This part is the front frame of a camera cradle in a gimbal. It ties the left tilt bearing to the cradle's floor and holds the motion sensor. Datum: the lens axis and this part's front face.

- Lens barrel: 66 mm across, passes through.
- Floor plate: 43 mm below the axis; M3 screws at x = ±26 mm, 3 mm dowels at x = ±18 mm, all 4 mm behind the front.
- Left cheek: flat face at x = −107 mm. M3 screws 7 mm behind the front at heights −13 and 8 mm; dowels at 14 mm and −9, and at 4 mm and 13.
- Sensor board: 23 × 24 mm, two M2 screws 17 mm apart, centred at x = −85.5, height −2.5 mm, rigidly held and covered.
- Sensor's cover: 1 mm sheet on the back, two M2 screws at x = −103 mm, heights −16 and 11 mm.
- The camera's grip begins 20 mm behind the front.
- A top bracket, two M3 threads 8 mm apart at heights 51 and 59 mm, must follow cameras of different height.
- Load: 15 N at the cheek. 50 a year.

The sensor must feel the camera's motion and nothing else, so I put its pocket in the same piece of 6061 that carries the bearing's cheek. A bolted-on sensor box would add a joint that can ring.

The plate is 8 mm thick, with a ring of 82 mm outside and 69 mm inside, which leaves 1.5 mm round the lens. A foot 68 mm wide goes down to the floor plate. On the left the piece thickens to 18 mm, which gives the cheek a deep face for its screws and dowels and still leaves 2 mm before the camera's grip for a cover. The sensor's pocket, 27 × 31 mm, is cut 10 mm deep from behind.

A tab 20 mm wide rises to 71 mm. Its slot lets the top bracket go up 5 mm or down 1 mm, and a wider step in front sinks the screw heads. Milling takes the back first, then the front; the edge holes follow in a jig, with dowel holes at 2.98 mm for a press fit.

CAD program (build123d, mm):

```python
"""Lens ring. Seen from the front, x runs to the right and z up from the lens axis; y runs backward, and the front face lies at y = -84."""

from build123d import *

PITCH = {2: 0.4, 2.5: 0.45, 3: 0.5, 4: 0.7}
CLEAR = {2: 2.4, 2.5: 2.9, 3: 3.4, 4: 4.5}
DOWEL_GRIP = 0.02
DOWEL_D, DOWEL_L, DOWEL_IN = 3, 8, 4  # pressed so far into one piece, a push fit in the other
DOWEL_TIGHT = DOWEL_D - DOWEL_GRIP
DOWEL_DEPTH = DOWEL_L - DOWEL_IN + 1
TILT_Y = -50
RING_FRONT, RING_T, RING_D, RING_BORE, RING_FOOT_W, TAB_W, TAB_TOP = -84, 8, 82, 69, 68, 20, 71  # heights on the cradle count from the lens axis
IMU_BOX_X, IMU_BOX_T, IMU_BOX_TOP, IMU_BOX_BOTTOM, CHEEK_T = (-107, -69), 18, 16, -21, 6
IMU_W = 23
IMU_L = 24
IMU_AT = (-85.5, -2.5)
IMU_HOLES = 17
IMU_FLOOR = 6
CAMERA_BOTTOM = -43
RIGHT_CHEEK_X = 64
CRADLE_SCREWS = [(-26, RING_FRONT + RING_T / 2), (26, RING_FRONT + RING_T / 2), (RIGHT_CHEEK_X + CHEEK_T / 2, TILT_Y - 14), (RIGHT_CHEEK_X + CHEEK_T / 2, TILT_Y + 14)]
LEFT_CHEEK_SCREWS, BRIDGE_SCREWS, IMU_LID_SCREWS = [(-77, -13), (-77, 8)], [(0, 51), (0, 59)], [(-103, -16), (-103, 11)]
RING_DOWELS, LEFT_CHEEK_DOWELS = [(x, RING_FRONT + RING_T / 2) for x in (-18, 18)], [(-70, -9), (-80, 13)]
HANG = (Align.CENTER, Align.CENTER, Align.MAX)
UP = (0, 0, 1)
DOWN = (0, 0, -1)
LEFT = (-1, 0, 0)
AFT = (0, 1, 0)


def spots(points, level, out=UP):
    """Places on the face at that level which looks toward out; the points give the two other coordinates."""
    axis = [abs(v) for v in out].index(1)
    return [Plane((*p[:axis], level, *p[axis:]), z_dir=out).location for p in points]


def drilled(places, d, depth):
    with Locations(*places):
        Cylinder(d / 2, depth, align=HANG, mode=Mode.SUBTRACT)


def tapped(places, size, depth, blind=True):
    drilled(places, size, depth)
    if blind:
        drilled(places, size - PITCH[size], depth + 2 * PITCH[size])


def block(x, y, z, mode=Mode.ADD):
    with Locations((sum(x) / 2, sum(y) / 2, sum(z) / 2)):
        Box(abs(x[1] - x[0]), abs(y[1] - y[0]), abs(z[1] - z[0]), mode=mode)


def across(width):
    return -width / 2, width / 2


IMU_BOX_BACK = RING_FRONT + IMU_BOX_T
IMU_Y = RING_FRONT + IMU_FLOOR + 2
IMU_SCREWS = [(IMU_AT[0], IMU_AT[1] + z) for z in across(IMU_HOLES)]

box_z = (IMU_BOX_TOP + IMU_BOX_BOTTOM) / 2
with BuildPart() as ring_plate:
    with BuildSketch(Plane.XZ.offset(-RING_FRONT)) as outline:
        Circle(RING_D / 2)
        Rectangle(TAB_W, TAB_TOP, align=(Align.CENTER, Align.MIN))
        fillet([v for v in outline.vertices() if 30 < v.Y < 50], 26)
        Rectangle(RING_FOOT_W, -CAMERA_BOTTOM, align=(Align.CENTER, Align.MAX))
        with Locations((IMU_BOX_X[0], box_z)):
            Rectangle(-IMU_BOX_X[0], IMU_BOX_TOP - IMU_BOX_BOTTOM, align=(Align.MIN, Align.CENTER))
        with Locations((-RING_FOOT_W / 2, IMU_BOX_BOTTOM)):
            Polygon((-12, 0), (0, -14), (0, 0), align=None)
        fillet([v for v in outline.vertices() if -60 < v.X and abs(v.X) > 30 and CAMERA_BOTTOM + 1 < v.Y < 20 and abs(v.Y) > 1], 4)
        Circle(RING_BORE / 2, mode=Mode.SUBTRACT)
    extrude(amount=-RING_T)
    block(IMU_BOX_X, (RING_FRONT, IMU_BOX_BACK), (IMU_BOX_BOTTOM, IMU_BOX_TOP))
    with BuildSketch(Plane.XZ.offset(-IMU_BOX_BACK)):
        with Locations(IMU_AT):
            RectangleRounded(IMU_W + 4, IMU_L + 7, 3.1)
    extrude(amount=IMU_BOX_BACK - IMU_Y, mode=Mode.SUBTRACT)
    tapped(spots(IMU_SCREWS, IMU_Y, AFT), 2, 4.5)
    tapped(spots(IMU_LID_SCREWS, IMU_BOX_BACK, AFT), 2, 5)
    tapped(spots(LEFT_CHEEK_SCREWS, IMU_BOX_X[0], LEFT), 3, 5)
    tapped(spots(CRADLE_SCREWS[:2], CAMERA_BOTTOM, DOWN), 3, 8)
    drilled(spots(LEFT_CHEEK_DOWELS, IMU_BOX_X[0], LEFT) + spots(RING_DOWELS, CAMERA_BOTTOM, DOWN), DOWEL_TIGHT, DOWEL_DEPTH)
    for width, depth in ((CLEAR[3] + 0.1, RING_T), (6.4, 3.2)):
        with BuildSketch(Plane.XZ.offset(-RING_FRONT)):
            SlotCenterPoint((0, BRIDGE_SCREWS[1][1] - 2), (0, BRIDGE_SCREWS[0][1] - 1), width)
        extrude(amount=-depth, mode=Mode.SUBTRACT)

result = ring_plate.part
```
